The door of a pod opener hangs on a beam inside the tool, while its slide stays on the room side. This part joins them through a narrow slot; 400 a year, in clean air.

Datum: the beam's front face, the slide's lower rail, the slot's middle; mm. The slot is 16 wide, from 28 below to 82 above. The beam takes M6 screws at 0, 22 and 44 up and 5 mm dowels at -13 and 57. Four carriages lie 6 left of the middle, 151 and 206 forward, at heights 0 and 45, each with M3 threads 20 apart lengthwise and 25 in height.

An air cylinder drives it 45 along the slide: 100 N out, 74 N back, 40 below the rail. Its rod carries an 8 mm sleeve that grips a lug 12 thick, 135 to 147 forward, and needs 0.5 of side play. Stop screws meet the lug 50 and 62 below. Door: 8.5 kg. Three 4 mm tubes and two sensor leads pass through the slot along this part's top.

A plate on edge suits the slot: thin sideways, deep against the door's weight. It is 12 mm thick, which leaves 2 mm a side, and 85 high, which covers both carriage rows. The door's 83 N, about 157 mm from the carriages' middle, gives 13 N m and only 1 MPa in that depth.

6061-T6, milled from both faces, then stood up for the end's threads and dowel seats; anodised. An M6 thread in the 12 mm end keeps 3 mm each side. Carriage screws are counterbored from the free side.

The driven lug is part of the plate, an ear that hangs to 67 below the rail. Its 9 mm hole gives the sleeve its play but leaves 1.5 mm walls. With 74 N held by the stop 22 mm lower, they see about 23 MPa, which the alloy carries easily.

Two 4.5 mm holes near the upper edge take ties for the tubes.

CAD program (FreeCAD, mm):

```python
"""Door blade. x runs to the right, y back into the tool and z up; the beam's front face is at y = 26, the slot's middle at x = 0 and the lower rail at z = 0."""

import math

import FreeCAD as App
import Part
from FreeCAD import Vector


def grid(us, vs):
    return [(u, v) for u in us for v in vs]


def pair(half, middle=0):
    return (middle - half, middle + half)


def row(count, pitch, middle=0):
    return [middle + pitch * (k - (count - 1) / 2) for k in range(count)]


def around(centres, offsets):
    return [(u + du, v + dv) for u, v in centres for du, dv in offsets]


PITCH = {2: 0.4, 3: 0.5, 4: 0.7, 5: 0.8, 6: 1, 8: 1.25, 10: 1.5}
CLEAR = {2: 2.4, 3: 3.4, 4: 4.5, 5: 5.5, 6: 6.6, 8: 9}
COUNTERBORE = {2: 4.5, 3: 6.5, 4: 8, 5: 10, 6: 11, 8: 15}
SINK = {3: 3.5, 4: 4.5, 5: 5.5, 6: 6.5}
WASHER = {3: (3.2, 7, 0.5), 4: (4.3, 9, 0.8), 5: (5.3, 10, 1), 6: (6.4, 12, 1.6), 8: (8.4, 16, 1.6)}  # ISO 7089
G18 = 9.73
PIN_GRIP = 0.02
LEAD_IN = 0.5
DOWEL_D = 5
DOWEL_IN = 11
BULKHEAD_T = 15
FACE_Y = -BULKHEAD_T
MINI_15 = dict(w=15, h=10, waist=12.6, pitch=40, hole=3.5, head=6, sink=4.5, top=16, gap=4, wide=32, long=42.1, block=26.7, along=20, across=25, m=3, deep=4)
ROUND_16 = dict(bore=16, stroke=50, d=20, cap=12, dead=52, nose=16, nose_l=17, rod=6, neck=22, thread=16, port=5)
ROUND_20 = dict(bore=20, stroke=80, d=27, cap=16, dead=60, nose=22, nose_l=20, rod=8, neck=24, thread=20, port=G18)
THIN_NUT = {4: (7, 2.2), 6: (10, 3), 8: (13, 4), 12: (15, 3), 14: (17, 4), 16: (24, 8), 22: (27, 8)}  # across flats, height
SLEEVE = {6: (8, 12), 8: (11, 16)}  # for each rod: barrel, head
LUG_T = 12
SLEEVE_FLOAT = 0.5
LUG_SEAT = {size["rod"]: size["neck"] + THIN_NUT[size["rod"]][1] + WASHER[size["rod"]][2] for size in (ROUND_16, ROUND_20)}  # from the cylinder's shoulder
RETRACT = 45  # one stop screw sets the shut door flush, and another ends the stroke
RETRACT_SPARE = (ROUND_16["stroke"] - RETRACT) / 2  # the piston stays so far off either cap
BLADE_T, BLADE_Y, BLADE_Z = 12, -200, (-20, 65)
DOOR_RAIL_Z = (0, 45)
DOOR_CARRIAGES = grid((-180, -125), DOOR_RAIL_Z)
BLADE_SCREWS = around(DOOR_CARRIAGES, grid(pair(MINI_15["along"] / 2), pair(MINI_15["across"] / 2)))
RETRACT_Z = -40
RETRACT_SHOULDER_Y = -150
EAR_Y = RETRACT_SHOULDER_Y + RETRACT_SPARE + LUG_SEAT[ROUND_16["rod"]]
SHUT_STOP_DROP = 22
SHUT_STOP = (0, RETRACT_Z - SHUT_STOP_DROP)
BEAM_FOOT_SCREWS, BEAM_DOWELS = [grid([0], row(count, pitch, 22)) for count, pitch in ((3, 22), (2, 70))]
TIE_HOLE_D, TIE_HOLES = 4.5, grid((-98, -30), [BLADE_Z[1] - 5])
DOOR_BACK = 40
DOOR_JACK_GAP = 1
BEAM_Y = FACE_Y + DOOR_BACK + DOOR_JACK_GAP
NORMALS = {"+X": Vector(1, 0, 0), "+Y": Vector(0, 1, 0), "-Y": Vector(0, -1, 0)}


def at(way, level, point=(0, 0)):
    """A place on the face that looks that way and lies at that level; its z points out of the face."""
    u, v = point
    xyz = Vector(level, u, v) if way[1] == "X" else Vector(u, level, v)
    return App.Placement(xyz, App.Rotation(Vector(0, 0, 1), NORMALS[way]))


def on(way, level, points):
    return [at(way, level, point) for point in points]


def outline(points):
    """A closed outline through (u, v) or (u, v, corner radius)."""
    corners = [Vector(0, p[0], p[1]) for p in points]
    bends = []
    for k, corner in enumerate(corners):
        if len(points[k]) == 2:
            bends.append([corner])
            continue
        radius = points[k][2]
        back = (corners[k - 1] - corner).normalize()
        ahead = (corners[(k + 1) % len(corners)] - corner).normalize()
        half = back.getAngle(ahead) / 2
        reach = radius / math.tan(half)
        middle = corner + (back + ahead).normalize() * (radius / math.sin(half) - radius)
        bends.append([corner + back * reach, middle, corner + ahead * reach])
    edges = []
    for k, bend in enumerate(bends):
        edges.append(Part.LineSegment(bends[k - 1][-1], bend[0]).toShape())
        if len(bend) == 3:
            edges.append(Part.Arc(*bend).toShape())
    return Part.Wire(edges)


def drill(places, d, depth):
    hole = Part.makeCylinder(d / 2, depth, Vector(0, 0, -depth))
    return [hole.transformed(place.toMatrix()) for place in places]


def tap(places, m, depth):
    """Blind tapped holes; the core hole runs three pitches deeper."""
    return drill(places, m, depth) + drill(places, m - PITCH[m], depth + 3 * PITCH[m])


def lead_in(places, d):
    cone = Part.makeCone(d / 2, d / 2 + LEAD_IN, LEAD_IN, Vector(0, 0, -LEAD_IN))
    return [cone.transformed(place.toMatrix()) for place in places]


def ream(places, d, depth):
    return drill(places, d, depth) + lead_in(places, d)


def pin_seat(places, d, depth):
    """Blind seats for pins that are pressed in so deep; the drilled hole runs on under the reamer."""
    return ream(places, d - PIN_GRIP, depth + 0.5) + drill(places, d - 0.2, depth + 1.5)


def sleeve_hole(place, size):
    return drill([place], SLEEVE[size["rod"]][0] + 2 * SLEEVE_FLOAT, LUG_T)


def counterbore(places, m, thickness):
    return drill(places, CLEAR[m], thickness) + drill(places, COUNTERBORE[m], SINK[m])


(low, high), ear = BLADE_Z, SHUT_STOP[1] - 5
profile = Part.Face(outline([(BLADE_Y, low, 4), (EAR_Y, low, 5.5), (EAR_Y, ear), (EAR_Y + LUG_T, ear), (EAR_Y + LUG_T, low, 5.5), (BEAM_Y, low), (BEAM_Y, high), (BLADE_Y, high, 4)]))
profile.translate(Vector(-BLADE_T / 2, 0, 0))
blade = profile.extrude(Vector(BLADE_T, 0, 0))
blade = blade.cut(counterbore(on("+X", BLADE_T / 2, BLADE_SCREWS), 3, BLADE_T))
blade = blade.cut(sleeve_hole(at("-Y", EAR_Y, (0, RETRACT_Z)), ROUND_16))
blade = blade.cut(tap(on("+Y", BEAM_Y, BEAM_FOOT_SCREWS), 6, 14))
blade = blade.cut(pin_seat(on("+Y", BEAM_Y, BEAM_DOWELS), DOWEL_D, DOWEL_IN))
blade = blade.cut(drill(on("+X", BLADE_T / 2, TIE_HOLES), TIE_HOLE_D, BLADE_T))

result = blade
Part.show(result)
```
